In our outdoor fuse cutout a sprung copper leaf presses on two pins of the fuse holder. When the fuse blows, the holder sinks and the leaf must not follow it far, or the pins never come free. Design the piece that halts the leaf, with no more than 2 mm of free travel at z = 53.

Datum: an M8 bolt through the leaf's foot; x = 0 is the foot's underside, z points away from the insulator. The foot lies flat to about z = 18. There the leaf, 36 mm wide, steps down, and its underside runs at x = −20.75 from about z = 25 to 60. From z = 34 the leaf widens, to 62 mm at z = 52. A coil spring pushes it downward at z = 44 with about 240 N. The pins need the room beyond z = 60.

The same bolt holds the part, with a thin nut under it. It works outdoors, 20,000 a year.

The stop has to run under the leaf like a second, stiffer leaf. I make it of 2.5 mm mild steel strip, pierced and bent in a die and then zinc coated.

Its foot goes under the leaf's foot on the common bolt. From there a step 20 mm wide drops beside the leaf's own step, and a plate 36 mm wide stands 1.8 mm below the leaf. The plate ends at z = 53, clear of the pins, so the leaf lands on its far edge, where the travel is measured.

A tongue 5 mm wide lies on each side of the step; both are cut free before the step is bent. A 6 mm hole sits in line with the spring.

How much of the 240 N reaches the stop depends on what the leaf itself carries. I can't settle that in a line, so the thickness has to be proved by a test for flex and permanent set.

The part in OpenSCAD (millimetres):

```openscad
// Leaf stop.

$fn = 96;

M8_HOLE = 8.5;
FOOT = 12; // from the bolt's axis to the foot's end
LEAF_T = 1.5;
LEAF_W = 36;
LEAF_X = -20;
LEAF_STEP = 18;
STEP_RISE = 11;
STOP_T = 2.5;
STOP_W = 20;
STOP_TOP = 53;
STOP_GAP = 1.8;
STOP_HOLE = 6;
TONGUE_W = 5;
TONGUE_END = 12;
SPRING_Z = 44;
eps = 0.1;

foot = -STOP_T / 2;
upright = LEAF_X - (LEAF_T + STOP_T) / 2 - STOP_GAP;
drop = 2.5;
root = step_z(upright) + STOP_T;
outer = LEAF_W / 2;
inner = LEAF_W / 2 - TONGUE_W;

function step_z(x) = LEAF_STEP - x * tan(STEP_RISE);

function arc(centre, r, from, to, steps = 24) =
    [for (i = [0:steps]) let (a = from + (to - from) * i / steps)
        centre + r * [cos(a), sin(a)]];

// Closed outline from its right half.
function mirrored(half) =
    concat(half, [for (i = [len(half) - 1:-1:0]) [-half[i].x, half[i].y]]);

// Section of the bent strip, with an inside radius of STOP_T at both bends.
module strip_section() {
    turn = 90 - STEP_RISE;
    middle = 1.5 * STOP_T;
    reach = middle * tan(turn / 2); // from a bend's corner to the end of its arc
    low = [foot - middle, step_z(foot) - drop - reach];
    high = [upright + middle, step_z(upright) - drop + reach];
    end = SPRING_Z - STOP_HOLE;

    polygon(concat(
        [[foot + STOP_T / 2, -FOOT - eps]],
        arc(low, 2 * STOP_T, 0, turn),
        arc(high, STOP_T, 180 + turn, 180),
        [[upright + STOP_T / 2, end], [upright - STOP_T / 2, end]],
        arc(high, 2 * STOP_T, 180, 180 + turn),
        arc(low, STOP_T, turn, 0),
        [[foot - STOP_T / 2, -FOOT - eps]]
    ));
}

// The strip seen along x, with its lower corners rounded.
module strip_front() {
    r = 4;
    hull() {
        for (side = [-1, 1])
            translate([side * (STOP_W / 2 - r), r - FOOT])
                circle(r);
        translate([-STOP_W / 2, 0])
            square([STOP_W, SPRING_Z]);
    }
}

module strip() {
    intersection() {
        rotate([90, 0, 0])
            linear_extrude(STOP_W + 2, center = true)
                strip_section();
        rotate([90, 0, 90])
            linear_extrude(2 * LEAF_W, center = true)
                strip_front();
    }
}

// the plate under the leaf, with a tongue on each side of the step
module plate() {
    translate([upright, 0, 0])
        rotate([90, 0, 90])
            linear_extrude(STOP_T, center = true)
                difference() {
                    polygon(mirrored(concat(
                        arc([inner - 1.3, root - 1.3], 1.3, 90, 0),
                        arc([inner + 1.5, TONGUE_END + 1.5], 1.5, 180, 270),
                        arc([outer - 1.5, TONGUE_END + 1.5], 1.5, 270, 360),
                        arc([outer - 4, STOP_TOP - 4], 4, 0, 90)
                    )));
                    translate([0, SPRING_Z])
                        circle(STOP_HOLE / 2);
                }
}

difference() {
    union() {
        strip();
        plate();
    }
    translate([-STOP_T - eps, 0, 0])
        rotate([0, 90, 0])
            cylinder(r = M8_HOLE / 2, h = STOP_T + 2 * eps);
}
```
